Two of these rest on the wearer's nose and carry the front of a pair of metal sunglasses, so we need 6,000 a year. One shape must fit both sides.

Each pad hangs in a small slotted socket on an M1.2 screw; take the screw's axis as datum. The slot is 1 mm wide, and its floor is 1.4 mm from the axis. On the pad's side the socket ends 1.25 mm from the axis and is 3 mm wide along the pad. The pad must rock about 10 degrees each way, so that it finds the slope of the nose, and then stop against the socket.

Each pad carries up to 0.2 N. The side of the nose offers a patch about 18 x 9 mm. The surface sits on damp skin for hours, so it must wipe clean, not yellow, and release no nickel.

Damp skin, sunscreen and the ban on nickel lead to polished grade 2 titanium. It is harder than silicone and grips less, but it does not yellow and wipes clean.

The pad is an oval of 15 x 7 mm, 2 mm thick, with 0.9 mm rounded edges. That leaves about 53 mm² of flat face, so 0.2 N presses with under 4 kPa.

A pierced lug on the back is 0.8 mm thick, free by 0.1 mm on each side in the slot. It ends 1.1 mm beyond the axis, 0.3 mm short of the slot's floor. Its 1.25 mm hole turns freely on the screw. The pad's back lies 1.5 mm from the axis, 0.25 mm clear of the socket, which lets it rock about 10 degrees before the two touch, but only while the screw is in the middle of the hole. In wear the nose presses the pad toward the socket by the hole's 0.025 mm of play, which leaves 0.225 mm. The socket's corners, 1.25 mm by 1.5 mm from the axis, then stop the pad at atan(1.5 / 1.25) - acos(1.475 / 1.953) = 50.2 - 40.9, a little over 9 degrees each way. A looser hole of 1.4 mm would have 0.1 mm of play, which leaves 0.15 mm and about 6 degrees: too little. The lug sits 1 mm off the oval's middle.

The pad is coined with a thicker boss, whose ends have 5 degrees of draft to leave the die. The boss's flanks and top are then milled to the lug's size, and the hole is drilled.

The model, in CadQuery:

```python
"""Nose pad. The origin is the middle of the lug's hole; the face that lies on the nose looks down."""

from math import cos, radians, sin, tan
import cadquery as cq

PAD_L, PAD_W, PAD_T, PAD_EDGE = 15, 7, 2, 0.9
LUG_UP, LUG_H, LUG_D, LUG_HOLE, DIE_DRAFT = 1, 1.5, 2.4, 1.25, 5  # a close hole, so that the worn pad can still rock
LUG_T, LUG_TOP = 0.8, 1.1  # milled, so that the lug is free in its box


def across(p):
    return (-p[0], p[1])


touch = (LUG_D / 2 * cos(radians(DIE_DRAFT)), LUG_D / 2 * sin(radians(DIE_DRAFT)))
foot = (touch[0] + (touch[1] + LUG_H) * tan(radians(DIE_DRAFT)), -LUG_H)

pad = (
    cq.Workplane("XY", origin=(0, LUG_UP, -LUG_H))
    .ellipse(PAD_W / 2, PAD_L / 2)
    .extrude(-PAD_T)
    .edges("not |Z")
    .fillet(PAD_EDGE)
)

lug = (
    cq.Workplane("YZ")
    .polyline([touch, foot, across(foot), across(touch)])
    .threePointArc((0, LUG_D / 2), touch)
    .close()
    .moveTo(0, 0)
    .circle(LUG_HOLE / 2)
    .extrude(LUG_T / 2, both=True)
)
above = cq.Workplane("XY", origin=(0, 0, LUG_TOP)).box(
    LUG_D, LUG_D, LUG_D, centered=(True, True, False)
)

result = pad.union(lug.cut(above))
```
